- Closes the hinge side of a foam-filled door and lies between its hinges and their threaded bar.
- Datum: the edge nearest the chamber (y 0, going forward) and the lower end (z 0, going up).
- The door's 1.5 mm steel skin meets this piece's inner face. Its outline is 980 mm high and 81 mm deep, with 46.5 mm radius at both front corners.
- Three hinges outside, with M5 screws at y 21, z 164, 216, 504, 556, 844 and 896.
- A steel bar, 25 mm wide, stands inside from top to bottom, centred on y 21, with matching threads. It is welded to this piece and to the skin.
- A cable enters at y 51, z 90, through a grommet made for a 16 mm hole.
- The open door weighs 36 kg and pulls the top hinge outward with about 210 N.
- 12 needed each year.

The bar behind carries the hinge threads, so this panel needs none of its own. It still has to stay flat under the leaves and take the welds to the skin and the bar. A sheet of 2.5 mm DC01 does that, and is the same kind of steel as the skin that it is welded to.

It is a flat laser-cut blank that follows the door's outline, including both 46.5 mm corners. It covers the skin's cut edge, and the weld runs along the outside where it can be dressed.

Six 5.5 mm holes line up with the bar's threads. The 210 N at the top hinge goes through the screws into the bar, which is drawn against the inside of the sheet and spreads the pull along it and into the welds. A 16 mm hole at y 51 takes the grommet, clear of the bar, which ends at y 33.5.

The outer rim has a 0.5 mm chamfer, as hands can meet it. Paint follows welding.

CAD program (FreeCAD, mm):

```python
"""Left door edge. The brief's datum lies at y -294, z -530 here; forward is -y, up is +z, and the outer face is at x -400."""

import math
import FreeCAD as App
import Part
from FreeCAD import Vector

RIGHT = Vector(1, 0, 0)
CLEARANCE = {3: 3.4, 4: 4.5, 5: 5.5, 6: 6.6, 8: 9, 10: 11, 12: 13.5, 16: 17.5}
EDGE_BREAK = 0.5  # on cut edges that a hand meets, where the piece is too large to tumble

CHAMBER_X = 400
CHAMBER_TOP = 450
CHAMBER_LOW = -530
SKIN_T = 1.5
SIDE_T = 2.5
CHAMBER_Y, SEAM_Y, SEAM, CHAMBER_R = 375, -290, 8, 45
DOOR_BACK = SEAM_Y - SEAM / 2
WRAP_X = CHAMBER_X - SIDE_T
HINGE_PLACES = [Vector(-CHAMBER_X, SEAM_Y, z) for z in (340, 0, -340)]
HINGE_BOLT_Y = 25
HINGE_BOLTS = [Vector(0, -HINGE_BOLT_Y, z) for z in (-26, 26)]
LOOP_PORT_Y = (-190, -345)
LOOP_PORT_Z = -440


def chamber_flank(front, back, x):
    """The side view of the chamber or its door, from the seam to the rounded face."""
    r = CHAMBER_R + SKIN_T
    inward = math.copysign(1, front - back)
    bend = r * (1 - math.sqrt(0.5))

    front_top = Vector(x, front, CHAMBER_TOP)
    front_low = Vector(x, front, CHAMBER_LOW)
    low_start = Vector(x, back + inward * r, CHAMBER_LOW)
    low_mid = Vector(x, back + inward * bend, CHAMBER_LOW + bend)
    low_end = Vector(x, back, CHAMBER_LOW + r)
    top_start = Vector(x, back, CHAMBER_TOP - r)
    top_mid = Vector(x, back + inward * bend, CHAMBER_TOP - bend)
    top_end = Vector(x, back + inward * r, CHAMBER_TOP)

    return Part.Face(Part.Wire([
        Part.LineSegment(front_top, front_low).toShape(),
        Part.LineSegment(front_low, low_start).toShape(),
        Part.Arc(low_start, low_mid, low_end).toShape(),
        Part.LineSegment(low_end, top_start).toShape(),
        Part.Arc(top_start, top_mid, top_end).toShape(),
        Part.LineSegment(top_end, front_top).toShape(),
    ]))


edge = EDGE_BREAK
side = -1
seam = DOOR_BACK
face = -CHAMBER_Y
holes = [Part.makeCylinder(16 / 2, SIDE_T, Vector(-CHAMBER_X, LOOP_PORT_Y[1], LOOP_PORT_Z), RIGHT)]
holes += [Part.makeCylinder(CLEARANCE[5] / 2, SIDE_T, place + bolt, RIGHT) for place in HINGE_PLACES for bolt in HINGE_BOLTS]

panel = chamber_flank(seam, face, side * WRAP_X).extrude(Vector(side * SIDE_T, 0, 0))
outer_edges = [e for e in panel.Edges if abs(e.CenterOfMass.x - side * CHAMBER_X) < 0.01]
panel = panel.makeChamfer(edge, outer_edges)
panel = panel.cut(holes)

result = panel
Part.show(result)
```
